Lower half of a hot-melt mould. Datum: its middle, on the table; y to the rear, z up.

- Product: block 52 x 40 x 12 mm, halved at z = 63, round a board on four 4 mm pins (28 x 22 mm). Its 3.2 mm lead leaves toward +x.
- Upper half: 112 mm wide land from y = −50 to the rear, closing at z = 63. 12 mm leader pins at (70, −50) and (−70, 45), for 18 x 30 mm bushes.
- Nozzle: 90° cone, 5 mm face, stopping at x = 0, y = 70, z = 63.
- Table: M8 at (−70, −50) and (70, 50); 8 mm dowels, 11 mm high, at (−40, −55) and (30, 55), spacing not exact.
- Ejector plates: 40 mm wide, top at z = 32, rising 15. 4 mm pins at (±20, 0), (−45, −10), (45, 10).

Melt 35 bar, clamp 12 kN, table water-cooled. Room 200 x 160 x 75 mm. 60 a year.

7075 carries heat quickly to the cooled table and mills fast. The block is 170 x 148 x 68 mm.

A channel 44 mm wide and 47 mm high lets the ejector plates rise 15 mm and stops them on its roof. That leaves 10 mm under the cavity. As a simple strip it sees 3.5 × 44² / 8 over 16.7 mm², or 51 MPa, and about 60 MPa with the two ejector holes counted.

The top is sunk 5 mm for the upper land, with 0.2 mm of play, so the parting lies on the nozzle's axis. The half cavity is 6 mm deep with 3° draft. A 3 mm bore pinches the 3.2 mm lead to seal it, and a 6 mm slot through the rim lets the lead be laid in from above. Runner and 13 mm cone seat open to the rear.

The rear dowel has a round hole. The front one has a slot pointing at it, so the mould sits square whatever their spacing. Screw heads are sunk 13 mm.

The model, in CadQuery:

```python
"""Right lower mould."""

import math
import cadquery as cq

CLEAR = {3: 3.4, 4: 4.5, 5: 5.5, 6: 6.6, 8: 9, 10: 11, 12: 13.5, 16: 17.5}
POINT = 0.3  # a 118 degree drill's point, in diameters


def tan(degrees):
    return math.tan(math.radians(degrees))


LEAD_IN = 0.5
MOULD = (170, 148)
LOWER_H = 68
LAND_W, LAND_FRONT, LAND_H, LAND_PLAY = 112, -50, 5, 0.2
NOZZLE_Z = LOWER_H - LAND_H
CAVITY, CAVITY_DEEP, CAVITY_R, CAVITY_DRAFT, RUNNER, LEAD_SLOT, SEAT_D = (52, 40), 6, 6, 3, 3, 6, 13
LEAD_D = 3
NEST_PINS = (28, 22)
NEST_HOLE = 3.97
NEST_SEAT = 6
CHANNEL_W = 44
LEADERS, MOULD_SCREWS, MOULD_DOWELS = [(70, -50), (-70, 45)], [(-70, -50), (70, 50)], [(-40, -55), (30, 55)]
DOWEL_HOLE = 14
DOWEL_SLOT = 11
LEADER_D = 12
LEADER_BUSH = (18, 30)
DOWEL_D = 8
BAR = (320, 40, 12)
RETAINER = (130, 40, 6)
LOWER_REST = 14
PIN_D = 4
EJECTOR_PINS = [(-20, 0), (20, 0)]
RETURN_PINS = [(-45, -10), (45, 10)]
EJECT = 15
LOWER_CHANNEL = LOWER_REST + BAR[2] + RETAINER[2] + EJECT  # its roof ends the ejector's stroke


def drilled(d, depth):
    """A blind hole, upwards from the origin, that ends in the drill's point."""
    return (
        cq.Workplane("XZ")
        .polyline([(0, 0), (d / 2, 0), (d / 2, depth), (0, depth + POINT * d)])
        .close()
        .revolve(360, (0, 0), (0, 1))
    )


def cavity(down):
    """The cavity's outline at a depth. Its 2200 mm2 with the runner ask 7.7 kN at 35 bar, nozzle and springs 0.3; at 5 bar of air the clamp gives 10.2 kN, with its weight and less friction."""
    lean = down * tan(CAVITY_DRAFT)
    return (
        cq.Sketch()
        .rect(CAVITY[0] - 2 * lean, CAVITY[1] - 2 * lean)
        .vertices()
        .fillet(CAVITY_R - lean)
        .moved(cq.Location(cq.Vector(0, 0, -down)))
    )


def impression(body, z):
    """Half of the cavity, the runner, the round shut-off for the insert's lead and the nozzle's seat, from the parting at z. Air leaves along the pins."""
    pocket = cq.Workplane().placeSketch(cavity(0), cavity(CAVITY_DEEP)).loft().translate((0, 0, z))
    runner = cq.Workplane(origin=(0, 0, z - RUNNER / 2)).box(
        RUNNER, MOULD[1] / 2, RUNNER / 2, centered=(True, False, False)
    )
    lead = cq.Workplane("YZ", origin=(0, 0, z)).circle(LEAD_D / 2).extrude(MOULD[0] / 2)
    # the lead is laid in through the rim
    slot_x = LAND_W / 2 - LEAD_SLOT
    lead_slot = cq.Workplane(origin=(slot_x, 0, z)).box(
        MOULD[0] / 2 - slot_x, LEAD_SLOT, LAND_H, centered=(False, True, False)
    )
    nozzle_seat = cq.Workplane(
        obj=cq.Solid.makeCone(
            SEAT_D / 2, 0, SEAT_D / 2, cq.Vector(0, MOULD[1] / 2, z), cq.Vector(0, -1, 0)
        )
    )  # 90 degrees
    return body.cut(pocket).cut(runner).cut(lead).cut(lead_slot).cut(nozzle_seat)


def land(play):
    x, y = LAND_W / 2 + play, LAND_FRONT - play
    return (
        cq.Workplane(origin=(0, y, NOZZLE_Z))
        .box(2 * x, MOULD[1] / 2 - y, LAND_H, centered=(True, False, False))
        .edges("|Z and <Y")
        .fillet(7 + play)
    )


def dowel_slot():
    """It points at the rear dowel, so that its flanks set the mould square whatever the dowels' distance."""
    front, rear = MOULD_DOWELS
    angle = math.degrees(math.atan2(rear[1] - front[1], rear[0] - front[0]))
    return (
        cq.Workplane()
        .rect(DOWEL_SLOT, DOWEL_D + 0.03)
        .extrude(DOWEL_HOLE)
        .edges("|Z")
        .fillet(3.5)
        .rotate((0, 0, 0), (0, 0, 1), angle)
        .translate((*front, 0))
    )


def lower_mould():
    # block, with the leaders' bush seats, screws and pins from the top
    body = (
        cq.Workplane()
        .box(*MOULD, LOWER_H, centered=(True, True, False))
        .faces(">Z")
        .workplane()
        .pushPoints(LEADERS)
        .cboreHole(LEADER_D + 1, *LEADER_BUSH)
        .faces(">Z")
        .edges("%CIRCLE")
        .chamfer(LEAD_IN)
        .faces(">Z")
        .workplane(origin=(0, 0, LOWER_H))
        .pushPoints(MOULD_SCREWS)
        .cboreHole(CLEAR[8], 15, 13)
        .faces(">Z")
        .workplane(origin=(0, 0, LOWER_H))
        .pushPoints(EJECTOR_PINS + RETURN_PINS)
        .hole(PIN_D + 0.04)
    )
    channel = cq.Workplane().box(MOULD[0], CHANNEL_W, LOWER_CHANNEL, centered=(True, True, False))
    body = body.cut(channel).cut(land(LAND_PLAY))
    body = impression(body, NOZZLE_Z)

    # dowels, from the base
    body = body.cut(drilled(DOWEL_D + 0.03, DOWEL_HOLE).translate((*MOULD_DOWELS[1], 0)))
    body = body.cut(dowel_slot())

    # nest pins, from the cavity's floor
    nest_hole = drilled(NEST_HOLE, NEST_SEAT).rotate((0, 0, 0), (1, 0, 0), 180).val()
    nest_holes = (
        cq.Workplane(origin=(0, 0, NOZZLE_Z - CAVITY_DEEP))
        .rarray(*NEST_PINS, 2, 2)
        .eachpoint(lambda loc: nest_hole.moved(loc), useLocalCoordinates=True)
    )
    return body.cut(nest_holes)


result = lower_mould()
```
